Two of these hold the round body of a 3 kg sensor from below, 32 mm apart along its length; removable caps close over the top.

Datum: the body's axis; x toward its underside, y across, in mm.

- Body: 88.9 across.
- Carrying arm between the two: y −62 to −46, ending at x 33, with M4 threads facing each of them at x 18 and 28, y −54.
- Bridge between the two: x 46 to 54, y ±17, M4 threads at x 50, y ±10.
- Cap: ears at y ±59 end at x −1. M4 studs there reach 8 mm into this part, and a 2 mm gap must remain for clamping.
- Weight 30 N in any direction as the sensor tilts, plus 15 N of wind, shared by the two.
- Outdoors, opened now and then for calibration.
- 60 a year.

All the neighbours lie in one plane, so the saddle is an 8 mm plate of 6061-T6, milled in outline and bored to 88.9 mm in the same set-up. Bore and screw holes then agree, and two saddles line up on the arm.

It ends at x 1, which with the cap's x −1 leaves the 2 mm clamping gap. Each ear has an M4 thread in its edge, 9.2 mm deep, at the middle of the plate's thickness.

The arm's screws carry the load. Half of 34 N, 54 mm from the body's axis, is 0.9 N m; on two screws 10 mm apart that makes about 90 N each, which the clamped faces hold by friction. The ear on that side is therefore deep, out to x 33, while the far one only needs 13 mm. Behind the bore the plate reaches x 55, which leaves 4.3 mm between bore and bridge holes. The alloy stands the weather bare.

The model, in build123d:

```python
"""Saddle."""

from build123d import *

PITCH = {2: 0.4, 2.5: 0.45, 3: 0.5, 4: 0.7, 5: 0.8}
CLEAR = {2: 2.4, 2.5: 2.9, 3: 3.4, 4: 4.5, 5: 5.5}
BARREL_R = 44.45
CLAMP_T = 8
CLAMP_SPLIT = 1
STUD_Y = 59
EAR_Y = 66
EAR_T = 10
ARM_L = 33
ARM_BOLTS = ((18, -54), (28, -54))
BRIDGE_X = 50
BRIDGE_T = 8
BRIDGE_BOLTS = ((50, -10), (50, 10))
DOWN = (Align.CENTER, Align.CENTER, Align.MAX)


def at(points, z, down=False):
    """Places on a level, with z up or down."""
    return [Pos(x, y, z) * Rot(180 * down, 0, 0) for x, y in points]


def outline(points, plane=Plane.XY):
    """A polygon; a third number is a corner's radius."""
    with BuildSketch(plane) as shape:
        Polygon(*[p[:2] for p in points], align=None)
        for x, y, r in (p for p in points if len(p) > 2):
            fillet(shape.vertices().sort_by_distance((x, y, 0))[0], r)
    return shape.sketch


def drill(places, d, depth):
    with Locations(*places):
        Cylinder(d / 2, depth, align=DOWN, mode=Mode.SUBTRACT)


def tap(places, m, depth):
    """A blind thread, drilled two pitches deeper."""
    drill(places, m, depth)
    drill(places, m - PITCH[m], depth + 2 * PITCH[m])


STUD_HOLES = [Pos(CLAMP_SPLIT, s * STUD_Y, CLAMP_T / 2) * Rot(0, -90, 0) for s in (-1, 1)]

back = BRIDGE_X + BRIDGE_T / 2 + 1
with BuildPart() as saddle:
    extrude(outline([(CLAMP_SPLIT, -EAR_Y), (ARM_L, -EAR_Y, 5), (ARM_L, -42, 7), (back, -20), (back, 20), (24, 50), (CLAMP_SPLIT + EAR_T + 3, 50, 4.5),
                     (CLAMP_SPLIT + EAR_T + 3, EAR_Y, 2), (CLAMP_SPLIT, EAR_Y)]), CLAMP_T)
    drill([Pos(0, 0, CLAMP_T)], 2 * BARREL_R, CLAMP_T)
    drill(at(ARM_BOLTS + BRIDGE_BOLTS, CLAMP_T), CLEAR[4], CLAMP_T)
    tap(STUD_HOLES, 4, 9.2)

result = saddle.part
```
